The feet of a spraying drone are rubber pads snapped under its skid tubes. This part covers the bare top of the tube over each pad, where boots and lashings would wear through the paint.

- Tube: 28 mm outside, 1.5 mm wall, level here, and straight for 24.8 mm each way from the datum; then it bends upward at both ends, still over the pad, at 56 mm radius on its axis. Datum: its axis, at the pad's middle.
- A 2.8 mm hole in the tube's top, at the datum, takes a 3.5 mm tapping screw.
- The pad is 84 mm long. Its two upper edges end 8 mm above the axis and leave a gap 27 mm wide; the cover must not touch them, or it would lift the pad's lips.
- No load beyond a boot's scrape.
- Mud, rain, crop chemicals.
- Four to a drone, 40,000 a year.

A cover that hugs the tube needs a hollow underside and a smooth top, which a simple two-part mould gives. Glass-filled nylon stands scraping and chemicals.

The underside has the tube's own 14 mm radius, so it can't rock on its single screw. It is 3 mm thick and 48 mm long, and its ends slope down to 1 mm so that a rope slides over them. The tube's bends leave a straight cover room for hardly more length, so 18 mm of tube stays bare over each end of the pad, and its paint can still wear there. To protect that too, the cover must grow to 84 mm, with ends that curve up along the bends.

It is 25 mm wide, 1 mm clear of the pad's lip on each side, and starts 8.8 mm above the axis, just over the lips' edges. A low boss, 9 mm across, gives the screw head a flat seat on the curved top, round a 4 mm hole.

The model, in build123d:

```python
"""Pad cap."""

from build123d import *

CUT, CLIP = Mode.SUBTRACT, Mode.INTERSECT
SKID_D = 28
PAD_CAP_Z = 8.8


def outline(*corners):
    """A polygon; a corner's third number rounds it."""
    with BuildSketch() as flat:
        Polygon(*[c[:2] for c in corners], align=None)
        for x, y, r in (c for c in corners if len(c) > 2):
            fillet(flat.vertices().sort_by_distance((x, y, 0))[0], r)
    return flat.sketch


def oblong(x0, x1, y0, y1, r=0):
    with BuildSketch() as flat:
        with Locations(((x0 + x1) / 2, (y0 + y1) / 2)):
            RectangleRounded(abs(x1 - x0), abs(y1 - y0), r) if r else Rectangle(abs(x1 - x0), abs(y1 - y0))
    return flat.sketch


def centred(w, h, r=0, x=0, y=0):
    return oblong(x - w / 2, x + w / 2, y - h / 2, y + h / 2, r)


def discs(d, *centres):
    with BuildSketch() as flat:
        with Locations(*(centres or [(0, 0)])):
            Circle(d / 2)
    return flat.sketch


def pad(sketch, start, end, taper=0, on=Plane.XY, mode=Mode.ADD):
    """Extrudes a sketch, or a list of them, from start to end over a plane; with taper it narrows toward end."""
    run, solids = Vector(0, 0, end - start), []
    for face in [f for s in sketch for f in s.faces()] if isinstance(sketch, list) else sketch.faces():
        solid = Solid.extrude(face, run)
        if taper:
            solid = solid.draft([f for f in solid.faces() if abs(f.normal_at().Z) < 0.5], Plane((0, 0, 0), z_dir=run), taper)
        solids.append(solid.moved(on.offset(start).location))
    add(solids, mode=mode)


def turned(*profile, on=Plane.XY, mode=Mode.ADD):
    """Revolves (radius, height) corners about the plane's normal."""
    add(Solid.revolve(outline(*profile).face().moved(Plane.XZ.location), 360, Axis.Z).moved(on.location), mode=mode)


with BuildPart() as part:
    turned((SKID_D / 2, -25), (17, -22), (17, 22), (SKID_D / 2, 25), on=Plane.YZ)
    pad(centred(48, 25, 2), PAD_CAP_Z, 20, 1, mode=CLIP)
    pad(discs(9), 15, 17.5, 3)
    pad(discs(4), 12, 18, 1, mode=CUT)

result = part.part
```
